Wanted: the pin half of a small friction hinge for a toy's claw, 200,000 a year. A child snaps it into its socket from above.

Heights are from the underside, radii from the hinge axis.
- The socket is a slit, springy ring, 1.6 mm high and 2.5 in radius. Its hole is 3.2 in diameter. Underneath, a recess 3.7 in diameter and 0.55 high is open below.
- The socket's plate is cut back to a 2.65 radius above 1.6.
- Our half is also a plate of 1 x 2 studs, 3.2 high, on the 8 mm pitch, with the axis on one corner of its cell. On one side of the toy it moves, with a claw plate on its far stud and another below, held by a 4.8 mm stud. On the other side it is fixed, and grips such a stud of the body.

The joint turns 110° from straight, must not lift out in play, and holds its pose by friction. Both halves finish level, top and bottom.

To finish level, the two knuckles share the plate's height. Mine takes the upper 1.6 mm with a radius of 2.5, which turns 0.15 mm inside the other plate's cut-back. The lower half of my own corner is cleared to 2.65 for the ring.

The pin hangs from the knuckle and ends level with the underside. Its shank is 3.26 mm, 0.06 over the hole, so the slit ring presses on it and gives the friction. Near the tip two lobes, 3.5 mm across, spread the ring as they pass, then sit in the recess while the ring closes above them. The tip narrows to 3.1 mm, so it finds the 3.2 mm hole by itself.

I mould it in ABS, like any stud-gripping plate. The core forms both pocket and pin. A whole bead couldn't be stripped from it: it would stand 0.12 mm proud all round, and a solid 3.5 mm pin would have to squeeze through a 3.26 mm hole in steel. That is 7%, and ABS yields at 2 to 3%.

So the pin has only two lobes of that bead, each 2 mm wide, on opposite sides along the line x = y, which runs clear of my plate. Above each lobe the knuckle has a notch from its rim in to the shank. The upper half of the mould reaches down through the notches and forms the tops of the lobes, so it still needs no slide. The notches are 2.3 mm wide at the top and lean 3° a side, so that this steel closes on the core without rubbing.

The lobes are wider than the ring's 1 mm slit, so neither can slip out through it. They bear on less of the ring than a whole bead would, so the pull that lifts the joint out is still to be measured on the first mouldings. The notches also narrow the pin's neck to the plate to 2.3 mm, 1.6 high. A pull of 20 N on the pin, 1.15 mm away, bends it to 23 N/mm²; ABS yields at about 40. A lift at the plate's far stud is harder on it: only 4 N there, 10 mm from the neck, bends it to 41 N/mm². So the first mouldings must also show that a claw lifted by its end comes out of the ring before the neck stays bent.

The model, in CadQuery:

```python
"""Hinge top. Plate 1 x 2 with the upper knuckle, whose pin snaps through the lower one with two lobes."""

import cadquery as cq

PITCH = 8.0
PLAY = 0.1  # every brick stands this far inside its cell
BRICK_W = PITCH - 2 * PLAY
DRAFT = 0.5
CLUTCH = 0.03  # a stud is so much wider than the pocket that grips it along four lines: about 9 N; tools for bricks hold 0.01
STUD_D, STUD_H = 4.8 + CLUTCH, 1.7  # standard brick stud
PLATE_H, PLATE_TOP, PLATE_WALL, PLATE_PIN_D = 3.2, 1.1, 1.5, 3.2
EDGE_R = 0.15
KNUCKLE_R = 2.5
KNUCKLE_GAP = 0.15
HINGE_HOLE_D = 3.2
HINGE_GRIP = 0.06
HINGE_BEAD_D = 3.5
HINGE_TIP_D = 3.1
HINGE_BEAD_Z = 0.4
HINGE_LOBE_W, HINGE_NOTCH_W = 2.0, 2.3  # the bead is two lobes; the notch above each is so wide at the top
SHUT_OFF = 3  # lean of the notches' sides, where the halves of the mould meet
UP = True, True, False


def plate(count):
    """Plate 1 x count, centred, standing on z = 0."""
    length, depth = count * PITCH - 2 * PLAY, PLATE_H - PLATE_TOP
    outline = cq.Sketch().rect(length, BRICK_W).vertices().fillet(2 * EDGE_R)
    brick = (
        cq.Workplane("XY")
        .placeSketch(outline)
        .extrude(PLATE_H, taper=DRAFT)
        .faces(">Z")
        .edges()
        .fillet(EDGE_R)
        .cut(cq.Workplane("XY").box(length - 2 * PLATE_WALL, BRICK_W - 2 * PLATE_WALL, depth, centered=UP))
    )
    if count > 1:
        pins = (
            cq.Workplane("XY")
            .rarray(PITCH, PITCH, count - 1, 1)
            .circle(PLATE_PIN_D / 2)
            .extrude(depth)
            .faces("<Z")
            .edges()
            .chamfer(EDGE_R)
        )
        brick = brick.union(pins)
    studs = (
        cq.Workplane("XY", origin=(0, 0, PLATE_H))
        .rarray(PITCH, PITCH, count, 1)
        .circle(STUD_D / 2)
        .extrude(STUD_H)
        .faces(">Z")
        .edges()
        .fillet(EDGE_R)
    )
    return brick.union(studs)


shank_r, bead_r = (HINGE_HOLE_D + HINGE_GRIP) / 2, HINGE_BEAD_D / 2
lobes = (  # along x = y, clear of the plate
    cq.Workplane("XZ")
    .polyline([(0, 0), (HINGE_TIP_D / 2, 0), (bead_r, HINGE_BEAD_Z), (0, HINGE_BEAD_Z + bead_r)])
    .close()
    .revolve(360, (0, 0), (0, 1))
    .intersect(cq.Workplane("XY").box(PITCH, HINGE_LOBE_W, PITCH).rotate((0, 0, 0), (0, 0, 1), 45))
)
knuckle = cq.Workplane("XY", origin=(0, 0, PLATE_H / 2)).circle(KNUCKLE_R).extrude(PLATE_H / 2)
clearance = cq.Workplane("XY").circle(KNUCKLE_R + KNUCKLE_GAP).extrude(PLATE_H / 2)
notches = (  # notches: the mould's upper half reaches the tops of the lobes
    cq.Workplane("XY", origin=(0, 0, PLATE_H))
    .transformed(rotate=(0, 0, 45))
    .rect(PITCH, HINGE_NOTCH_W)
    .extrude(HINGE_BEAD_Z - PLATE_H, taper=SHUT_OFF)
)
shank = (  # the shank runs up through the knuckle, between the notches
    cq.Workplane("XZ")
    .polyline([(0, 0), (HINGE_TIP_D / 2, 0), (shank_r, HINGE_BEAD_Z), (shank_r, PLATE_H), (0, PLATE_H)])
    .close()
    .revolve(360, (0, 0), (0, 1))
)
half = (
    plate(2)
    .translate((-PITCH, PITCH / 2, 0))
    .union(knuckle)
    .cut(clearance)
    .cut(notches)
    .union(shank)
    .union(lobes)
)

result = half
```
